- Holds the music on a music stand, serves as a writing surface, and laid level as a small table.
- It must back an open A4 book: at least 300 mm wide and 230 mm high, closed, with a ledge at least 35 mm deep.
- Datum: the tilt pivot's level. A channel bracket, 27.9 mm wide, is riveted behind the desk's upright centre line with 5 mm rivets at 0, 50 and 100 mm above the datum.
- The stem reaches 157 mm below the datum. Desk and stem must pack within 400 x 400 mm.
- Two rubber pads, 52 x 36 mm, are glued under the ledge.
- Load: 20 N in the middle, at any tilt.
- Mass: 0.85 kg at most, since it sits on top of a light stand.
- Handled by children; 20,000 a year.

A closed surface with a ledge is one steel sheet with one fold: blanked and pierced in a die, deburred, bent on the brake and powder coated.

It measures 350 x 260 mm. The ledge is 41 mm over the sheet, 40 mm inside, and its flat underside takes the 36 mm pads. At 0.91 mm thick the sheet weighs 350 x 301 x 0.91 mm³ x 7.85 g/cm³ = 0.75 kg. The next gauge, 1.21 mm, would weigh 1.0 kg and break the limit. The price is soft top corners: by estimate, 10 N there bends them about 9 mm.

The lowest rivet hole is 60 mm above the ledge, so the desk's top is 200 mm above the pivot. With the stem, the section packs 357 mm long. The load's middle lies 70 mm from the pivot, which gives 1.4 N·m when the desk is just short of level. The sheet's own 7.4 N, centred 53 mm from the pivot, adds 0.4 N·m, so the tilt lock has 1.8 N·m to hold.

The free corners are rounded to 10 mm for the hands that carry it, and the fold has a 1.5 mm inside radius. Blanking leaves a burr on the sheet's cut edges that can cut a child's hand and that powder covers only thinly. So the flat blank goes through a brush machine, which takes off the burr and rounds the edges to 0.2 mm on both faces, all round, before bending and coating.

The part in CadQuery (millimetres):

```python
"""Desk. z = 0 is the ledge's underside, 60 mm below the tilt pivot; y = 0 is the sheet's back."""

import cadquery as cq

RIVET_HOLE = 5.4
DESK_W, DESK_H, DESK_T, DESK_CORNER, LEDGE, BEND_R = 350, 260, 0.91, 10, 41, 1.5
DESK_RIVETS = [60, 110, 160]
EDGE_R = 0.2  # brushed on both faces of the flat blank

desk = (
    cq.Workplane("YZ")
    .polyline([(0, 0), (0, DESK_H), (-DESK_T, DESK_H), (-DESK_T, DESK_T), (-LEDGE, DESK_T), (-LEDGE, 0)])
    .close()
    .extrude(DESK_W / 2, both=True)
)
desk = desk.edges("|X").edges(cq.selectors.NearestToPointSelector((0, -DESK_T, DESK_T))).fillet(BEND_R)
desk = desk.edges("|X").edges(cq.selectors.NearestToPointSelector((0, 0, 0))).fillet(BEND_R + DESK_T)
desk = desk.edges("(|Y and >Z) or (|Z and <Y)").fillet(DESK_CORNER)
desk = desk.edges("|X and >Z").fillet(EDGE_R)  # from the top edges it runs on round the whole outline

rivet_holes = (
    cq.Workplane("XZ")
    .pushPoints([(0, z) for z in DESK_RIVETS])
    .circle(RIVET_HOLE / 2)
    .extrude(DESK_T)
)

result = desk.cut(rivet_holes)
```
